This part presses on a spinning copper commutator and feeds it with current. Two work in each motor, 20,000 a year. The datum is the axis of the pin on which it swings.
- Pin: 2.5 mm across, with 7.0 mm between washer and head.
- Commutator: 14 mm track, its axis 13 mm from the pin, sliding at up to 5.9 m/s.
- Contact must stay where the line from the pin touches the track as a tangent, even after 4 mm of wear.
- Spring: a hook of 0.5 mm wire, 7.5 mm from the pin's axis, gives 13 N mm.
- Lead: 1.2 mm copper braid, which may never reach the track.
- Surrounding wall: 17.3 mm from the commutator's axis.
- Current: 7 A lasting at no more than 30 A/cm², 57 A for 50 ms.

If the brush is an arc about its own pin, it wears along that arc and keeps meeting the track at the same place. The tangent from the pin is √(13² - 7²) = 10.95 mm long, and this is the arc's mean radius. The spring then presses with 13 / 10.95 = 1.2 N.

A nose 4.2 mm wide and 6.8 mm thick gives 28.6 mm², so 7 A makes 25 A/cm². The thickness leaves 0.2 mm of end play on the pin, and the 2.6 mm hole 0.05 mm a side.

The part is pressed from copper and graphite powder and sintered like bronze. One outline runs straight through, with the pin hole formed by a core rod and a notch of 0.75 mm radius for the spring's hook. Only the braid's hole, 1.5 mm across and 3 mm deep, is drilled from the side. It sits far enough back that its edge is still about 0.8 mm off the track after 4 mm of wear.

CAD program (FreeCAD, mm):

```python
"""Brush."""

import math
import FreeCAD as App
import Part
from FreeCAD import Vector

TRACK_D = 14
PIVOT_R = 13
BRUSH_THICK, BRUSH_EYE_D, BRUSH_HOLE = 6.8, 6, 2.6
BRUSH_ARM = math.sqrt(PIVOT_R**2 - (TRACK_D / 2) ** 2)  # the nose meets the track squarely
NOSE_WIDTH, KNEE_ANGLE, THROAT_ANGLE = 4.2, 108, 127
BACK_ANGLE = KNEE_ANGLE - math.degrees(math.acos(BRUSH_EYE_D / 2 / (BRUSH_ARM + NOSE_WIDTH / 2)))
NOTCH_R, SPRING_LEG = 0.75, 7
BRAID_HOLE = 1.5
BRAID_DEPTH = 3
BRAID_ANGLE = 118


def polar(radius, angle, z=0):
    return Vector(radius * math.cos(math.radians(angle)), radius * math.sin(math.radians(angle)), z)


def brush_body():
    """A hook round the pivot: the nose is an arc about it, so it wears evenly."""
    outer, inner = BRUSH_ARM + NOSE_WIDTH / 2, BRUSH_ARM - NOSE_WIDTH / 2
    knee, throat, eye = polar(outer, KNEE_ANGLE), polar(inner, THROAT_ANGLE), BRUSH_EYE_D / 2
    outline = [
        Part.Arc(polar(outer, 170), polar(outer, (170 + KNEE_ANGLE) / 2), knee),
        Part.LineSegment(knee, polar(eye, BACK_ANGLE)),
        Part.Arc(polar(eye, BACK_ANGLE), polar(eye, -90), polar(eye, 180)),
        Part.LineSegment(polar(eye, 180), throat),
        Part.Arc(throat, polar(inner, (170 + THROAT_ANGLE) / 2), polar(inner, 170)),
        Part.LineSegment(polar(inner, 170), polar(outer, 170)),
    ]
    wire = Part.Wire([curve.toShape() for curve in outline])
    body = Part.Face(wire).extrude(Vector(0, 0, BRUSH_THICK))

    # the upright edges at the knee and the throat
    middles = [corner + Vector(0, 0, BRUSH_THICK / 2) for corner in (knee, throat)]
    corners = [e for e in body.Edges if any(e.CenterOfMass.distanceToPoint(m) < 0.01 for m in middles)]
    body = body.makeFillet(1.2, corners)

    track = Part.makeCylinder(TRACK_D / 2, BRUSH_THICK, Vector(-PIVOT_R, 0, 0))
    notch = Part.makeCylinder(
        NOTCH_R, BRUSH_THICK, polar(eye, BACK_ANGLE) + polar(SPRING_LEG, BACK_ANGLE + 90)
    )
    return body.cut(track).cut(notch)


def braid_root():
    """Where the braid leaves the brush's back, outward; 4 mm of wear still leaves it 2 mm off the track."""
    return polar(BRUSH_ARM + NOSE_WIDTH / 2, BRAID_ANGLE, BRUSH_THICK / 2), polar(1, BRAID_ANGLE)


brush = brush_body()
brush = brush.cut(Part.makeCylinder(BRUSH_HOLE / 2, BRUSH_THICK))
root, outward = braid_root()
# the drill starts 1 mm clear of the curved back
brush = brush.cut(Part.makeCylinder(BRAID_HOLE / 2, BRAID_DEPTH + 1, root - outward * BRAID_DEPTH, outward))

result = brush
Part.show(result)
```
